Please design the side insulation for a cast aluminium cup that heats sample blocks inside a bench unit. It should cut the heat that the cup's walls give to the electronics in front and behind. 3,000 a year.

All heights are from the cup's underside, distances from its centre.

- Cup outside: 106.6 x 87.6 mm at the underside, tapering 1° a side to 104.9 x 85.9 mm at 51 mm; corner radius about 6 mm.
- A rubber collar covers the cup from 47 mm up.
- Right side: a cast ear sticks out, 69.6 mm wide and 10.5 mm high with its root fillets. A cut-out on it starts 62.5 mm from the centre.
- Left side: a 4 mm sensor sheath at mid-width, 5 mm up, ends 58 mm from the centre. Its leads run on to the left, and it is fitted first.
- Steel shield walls stand 50.5 mm to front and rear.

The cup runs at up to 105 °C, and 120 °C in a fault. The room is at 20 °C.

Closed-cell silicone sponge takes the 120 °C of a fault and bends round 6 mm corners. It is cut flat with a steel-rule die and wrapped as one self-adhesive strip, so no moulded shape is needed.

The strip covers about 0.017 m². With 10 W/m²K assumed at the surface, bare walls at 105 °C would lose 0.017 x 85 x 10 = 14.5 W. Sponge 5 mm thick, at an assumed 0.1 W/mK, cuts that to 14.5 / 1.5 = 9.7 W. It leaves at least 1.7 mm to the shield walls; 8 mm sponge would touch them.

The height is 47 mm, right up to the collar. The strip is straight, and the soft sponge takes up the cup's taper of under 1 mm a side.

A notch 70 mm wide and 11 mm high clears the ear and its fillets. Wrapping starts there and goes both ways, so the ends meet at the sensor. An 8 x 11 mm notch, half in each end, closes round the sheath without threading the leads through. The ends stay 1 mm apart.

The model, in FreeCAD:

```python
"""Jacket. A self-adhesive strip, wrapped round the bay's walls."""

import math
import FreeCAD as App
import Part
from FreeCAD import Vector

DRAFT = 1


def tan(degrees):
    return math.tan(math.radians(degrees))


BLOCK_W = 95
BLOCK_L = 76
BAY_W, BAY_L, BAY_R = BLOCK_W + 1, BLOCK_L + 1, 1  # block bay; its corners pass a square-edged block too
PLATE_T = 10
BAY_H = 41
BAY_WALL = 3
BAY_DRAFT = 2
FLARE = BAY_H * tan(BAY_DRAFT)
MOUTH_W, MOUTH_L, MOUTH_R = BAY_W + 2 * FLARE, BAY_L + 2 * FLARE, BAY_R + FLARE
EAR_L = 64
COLLAR_SKIRT = 4
JACKET_T, JACKET_H, JACKET_SEAM = 5, PLATE_T + BAY_H - COLLAR_SKIRT, 1
JACKET_OUT = BAY_WALL + JACKET_H / 2 * tan(DRAFT)
JACKET_NOTCH_H, EAR_NOTCH, SENSOR_NOTCH = PLATE_T + 1, EAR_L + 6, 8


def round_bay(out):
    """The outline of the bay's mouth, grown by out."""
    x, y, r = MOUTH_W / 2 - MOUTH_R, MOUTH_L / 2 - MOUTH_R, MOUTH_R + out
    arcs = [
        Part.makeCircle(r, Vector(cx, cy, 0), Vector(0, 0, 1), start, start + 90)
        for cx, cy, start in ((x, y, 0), (-x, y, 90), (-x, -y, 180), (x, -y, 270))
    ]
    edges = []
    for i, arc in enumerate(arcs):
        edges.append(Part.makeLine(arcs[i - 1].Vertexes[-1].Point, arc.Vertexes[0].Point))
        edges.append(arc)
    return Part.Face(Part.Wire(edges))


height = Vector(0, 0, JACKET_H)
jacket = round_bay(JACKET_OUT + JACKET_T).extrude(height)
jacket = jacket.cut(round_bay(JACKET_OUT).extrude(height))
for side, width, high in ((1, EAR_NOTCH, JACKET_NOTCH_H), (-1, SENSOR_NOTCH, JACKET_NOTCH_H), (-1, JACKET_SEAM, JACKET_H)):
    corner = Vector(side * MOUTH_W / 2 - 2 * JACKET_T, -width / 2, 0)
    jacket = jacket.cut(Part.makeBox(4 * JACKET_T, width, high, corner))

result = jacket.removeSplitter()
Part.show(result)
```
